This part closes one side of a workstation's electrical cabinet. The same piece should serve left and right.

- The opening between the frame's posts is 1,000 mm long and 620 mm high. The outer face lies flush with the frame.
- Each post has three M5 threads facing into the opening, 15 mm in from the outer face, at mid-height and 250 mm above and below it.
- The welded frame may be out by a millimetre or so.
- A fan high in the rear wall draws air through. Provide at least 6,000 mm² of inlet low down, too narrow for a finger.
- An earth lead arrives at the top edge, 15 mm in from the face and 120 mm behind the middle. It needs an M5 stud.
- It gets leaned on and kicked during hire.
- 200 a year.

Threads that face into the opening call for a flange at each end, and kicks call for stiffness. So the panel is a shallow pan: 1.5 mm DC01, laser cut, with 24 mm flanges bent on all four sides. No tooling is needed.

It measures 997 × 618 mm. The 1.5 mm left at each end is taken up by shims, and the six screw holes are 6 mm for M5, so an inexact frame still accepts it.

Eighteen slots of 80 × 5 mm sit 165 to 240 mm below the middle. Together they give about 7,100 mm², and 5 mm keeps fingers out.

Turned to the other side of the cabinet, the panel's rear end becomes its front. The top flange therefore has two 5 mm stud holes, 120 mm either side of the middle, and one panel fits both walls. The unused hole lies in the flange, out of sight.

The model, in FreeCAD:

```python
"""Side panel, drawn lying with its outer face up; y points to its top edge. It has a stud hole for each side of the cabinet"""

import math

import FreeCAD as App
import Part
from FreeCAD import Vector

TABLE = 810
CLEAR = 90
DEPTH = 1100
TUBE = 50
SPAN_Y = DEPTH - 2 * TUBE
SPAN_Z = TABLE - CLEAR - 2 * TUBE
SHEET, BEND_R, PAN = 1.5, 1.5, 24  # thickness, inside radius, depth
PANEL_HOLES, PANEL_HOLE_IN, PANEL_GAP = (-250, 0, 250), 15, 1.5  # the gap at each end of a side panel is shimmed
PANEL_L, PANEL_H = SPAN_Y - 2 * PANEL_GAP, SPAN_Z - 2
VENT_L, VENT_W, VENTS = 80, 5, [(x, z) for x in (-100, 0, 100) for z in range(-240, -150, 15)]
FLANGE_EARTH_X = 120
PASS = {2: 2.4, 2.5: 2.9, 3: 3.4, 4: 4.5, 5: 5.5, 6: 6.6, 8: 9, 10: 11}  # clearance holes
X, Y, Z = Vector(1, 0, 0), Vector(0, 1, 0), Vector(0, 0, 1)


def holes(places, d, depth):
    """Cylinders to cut; each place is a point on the inner face and the direction inward."""
    return [Part.makeCylinder(d / 2, depth, point, inward * -1) for point, inward in places]


def slots(places, length, width):
    a, r = (length - width) / 2, width / 2
    faces = []
    for x, y in places:
        p1, p2 = Vector(x - a, y - r, 0), Vector(x + a, y - r, 0)
        p3, p4 = Vector(x + a, y + r, 0), Vector(x - a, y + r, 0)
        edges = [
            Part.LineSegment(p1, p2).toShape(),
            Part.Arc(p2, Vector(x + a + r, y, 0), p3).toShape(),
            Part.LineSegment(p3, p4).toShape(),
            Part.Arc(p4, Vector(x - a - r, y, 0), p1).toShape(),
        ]
        faces.append(Part.Face(Part.Wire(edges)))
    return faces


def folded(width, across):
    """Section of a sheet with both edges folded back."""
    w = width / 2
    outer = BEND_R + SHEET
    c = w - outer  # centre of the bends

    def line(u1, v1, u2, v2):
        return Part.LineSegment(across * u1 + Z * v1, across * u2 + Z * v2).toShape()

    def bend(side, r):
        k = r * math.sqrt(0.5)
        return Part.Arc(
            across * (side * (c + r)) + Z * -outer,
            across * (side * (c + k)) + Z * (k - outer),
            across * (side * c) + Z * (r - outer),
        ).toShape()

    edges = [
        line(-w, -PAN, -w, -outer),
        bend(-1, outer),
        line(-c, 0, c, 0),
        bend(1, outer),
        line(w, -outer, w, -PAN),
        line(w, -PAN, w - SHEET, -PAN),
        line(w - SHEET, -PAN, w - SHEET, -outer),
        bend(1, BEND_R),
        line(c, -SHEET, -c, -SHEET),
        bend(-1, BEND_R),
        line(SHEET - w, -outer, SHEET - w, -PAN),
        line(SHEET - w, -PAN, -w, -PAN),
    ]
    return Part.Face(Part.Wire(edges))


def flange_stud(height, x):
    """The earth stud in a top flange, looking inward"""
    return Vector(x, height / 2 - SHEET, -PANEL_HOLE_IN), Y * -1


def pan(width, height, studs):
    """Sheet with four flanges; its outer face is z = 0."""
    half_x = width / 2 - BEND_R - SHEET
    half_y = height / 2 - BEND_R - SHEET
    sides = folded(width, X).translated(Y * -half_y).extrude(Y * (2 * half_y))
    ends = folded(height, Y).translated(X * -half_x).extrude(X * (2 * half_x))
    sheet = sides.fuse(ends).removeSplitter()
    return sheet.cut(holes([flange_stud(height, side * FLANGE_EARTH_X) for side in studs], 5, SHEET))


def panel_screws():
    return [(Vector(side * (PANEL_L / 2 - SHEET), y, -PANEL_HOLE_IN), X * -side) for side in (-1, 1) for y in PANEL_HOLES]


panel = pan(PANEL_L, PANEL_H, (-1, 1))
panel = panel.cut(holes(panel_screws(), PASS[5] + 0.5, SHEET))
panel = panel.cut([slot.extrude(Z * -SHEET) for slot in slots(VENTS, VENT_L, VENT_W)])

result = panel.removeSplitter()
Part.show(result)
```
